- Keeps a model aircraft's bent-wire landing gear from dropping out of its slot, and lets it be removed quickly.
- Datum: centre of the slot's mouth, in the belly; x forward, z up.
- Slot: 3.1 mm wide fore and aft, 21 mm long crosswise at the crossbar; its draft widens it to 3.4 by 21.3 mm at the mouth.
- In it stands a loop of 3 mm wire. The uprights' inner faces are at y ±7.5, and the crossbar's underside is at z 13.5. The crossbar is straight only over its middle 6 mm.
- A boss for a 2.2 mm tapping screw faces down at x −7, level with the mouth.
- Behind the slot the belly's opening is 7 mm wide and reaches back to x −11.
- Landings push the wire up against the slot's roof. Downward there is only the gear's own 25 g, at 5 g about 1.2 N, and an occasional tug.
- Dust and damp. Yearly need: 10,000.

The load is about 1 N, so a small nylon moulding with one screw is enough. Taking out that screw frees the whole gear.

The part is an L. Its upright, 2.8 mm thick at the foot and drafted to 2.3 mm at the tip, stands in the slot with 0.6 mm of play at the mouth and 0.8 mm at the tip, and reaches 13.5 mm up to the crossbar. Its foot, 2 mm thick and 6 mm wide, runs back to a 2.4 mm hole under the boss and passes through the belly's opening with 0.5 mm on each side.

The upright tapers from 6 mm to a tip 2 mm wide. The tip touches only the straight middle of the crossbar, clear of the bends. When one wheel lands first and the wire rocks, the slot's ends take it, and the narrow tip gives the wire little leverage on the screw.

It is injection moulded in a plain two-part tool: the hole and the upright both lie along the opening direction.

The model, in CadQuery:

```python
"""Gear keeper. It props the loop of wire in its slot, so that one screw frees the landing gear.
The origin is the centre of the slot's mouth; GEAR_TOP and GEAR_BOX_Z are heights above the ground."""

import cadquery as cq

WALL = 2  # thickness of the foot
DRAFT = 1
POD_CLEAR = 2.4
GEAR_WIRE = 3
GEAR_TOP = 90
KEEPER_WIDTH, KEEPER_TIP, KEEPER_REACH = 6, 2, 7  # the keeper's narrow tip props the middle of the crossbar, and its screw stands behind it
GEAR_BOX_Z = (75, 93.5)

thick, height = GEAR_WIRE - 0.2, GEAR_TOP - GEAR_WIRE / 2 - GEAR_BOX_Z[0]
taper = [(-KEEPER_WIDTH / 2, 0), (KEEPER_WIDTH / 2, 0), (KEEPER_TIP / 2, height), (-KEEPER_TIP / 2, height)]

foot = (
    cq.Workplane("XY")
    .moveTo(-KEEPER_REACH, -KEEPER_WIDTH / 2)
    .lineTo(thick / 2, -KEEPER_WIDTH / 2)
    .lineTo(thick / 2, KEEPER_WIDTH / 2)
    .lineTo(-KEEPER_REACH, KEEPER_WIDTH / 2)
    .threePointArc((-KEEPER_REACH - KEEPER_WIDTH / 2, 0), (-KEEPER_REACH, -KEEPER_WIDTH / 2))
    .close()
    .moveTo(-KEEPER_REACH, 0)
    .circle(POD_CLEAR / 2)
    .extrude(-WALL)
)
prop = (
    cq.Workplane("XY")
    .rect(thick, KEEPER_WIDTH)
    .extrude(height, taper=DRAFT)
    .intersect(cq.Workplane("YZ").polyline(taper).close().extrude(thick, both=True))
)
keeper = foot.union(prop)

result = keeper
```
